Design the floor of the yoke that links a glass lifter's turntable to its tilting arm. One per lifter, 300 a year.

Datum is the turning axis, with u pointing toward the arm.
- A bearing boss of 70 mm diameter stands on the axis, its lower end stepped to 66 mm.
- A latch housing of 28 mm diameter stands at u = 83 mm, stepped to 25 mm.
- Two upright cheeks of 12 mm steel plate run from u = -48 to 108 mm, with 110 mm between them.
- Two small steel stop lugs stand on top, 5 mm inside the cheeks, at u = -45 to -25 mm.

Boss, housing and cheeks are steel, and end level with this part's underside. Below is the frame's hub plate, with a 3 mm gap, over which the yoke turns; nothing may project into it. With the glass level, 8.6 kN passes from the boss to the cheeks. With it upright, the boss passes on 1 kN m that tries to tip it along u. The boss and housing must stand in their right places before they are fixed.

This is a flat S355 plate, 156 x 110 mm, which fills the space between the cheeks and is welded to them. It is 12 mm thick, the same sheet as the cheeks, so the yoke is cut from one gauge.

With the glass level, each side carries 4.3 kN over the 20 mm from boss to cheek: 86 N m on a modulus of 156 x 12² / 6 = 3,744 mm³, or 23 MPa. With it upright, each side is twisted by 500 N m: on 156 x 12² / 3 = 7,500 mm³ that is 67 MPa of shear.

Two laser-cut holes do the locating: 66.3 mm for the boss and 25.3 mm for the latch housing. The 0.3 mm lets the stepped ends drop in while holding the 83 mm between them closely enough. Both are welded from above only, so no bead stands in the 3 mm gap. Between the holes 37 mm of plate remains.

CAD program (CadQuery, mm):

```python
"""Yoke base."""

import cadquery as cq

INDEX_R = 83
PLATE = 12  # the same sheet as the cheeks
YOKE_BACK, YOKE_FRONT, CHEEK_V = -48, 108, 55
BOSS_STEP = 66
WELD_PLAY = 0.3
LATCH_STEP = 25

result = (
    cq.Workplane("XY")
    .moveTo((YOKE_BACK + YOKE_FRONT) / 2, 0)
    .rect(YOKE_FRONT - YOKE_BACK, 2 * CHEEK_V)
    .moveTo(0, 0)
    .circle((BOSS_STEP + WELD_PLAY) / 2)
    .moveTo(INDEX_R, 0)
    .circle((LATCH_STEP + WELD_PLAY) / 2)
    .extrude(PLATE)
)
```
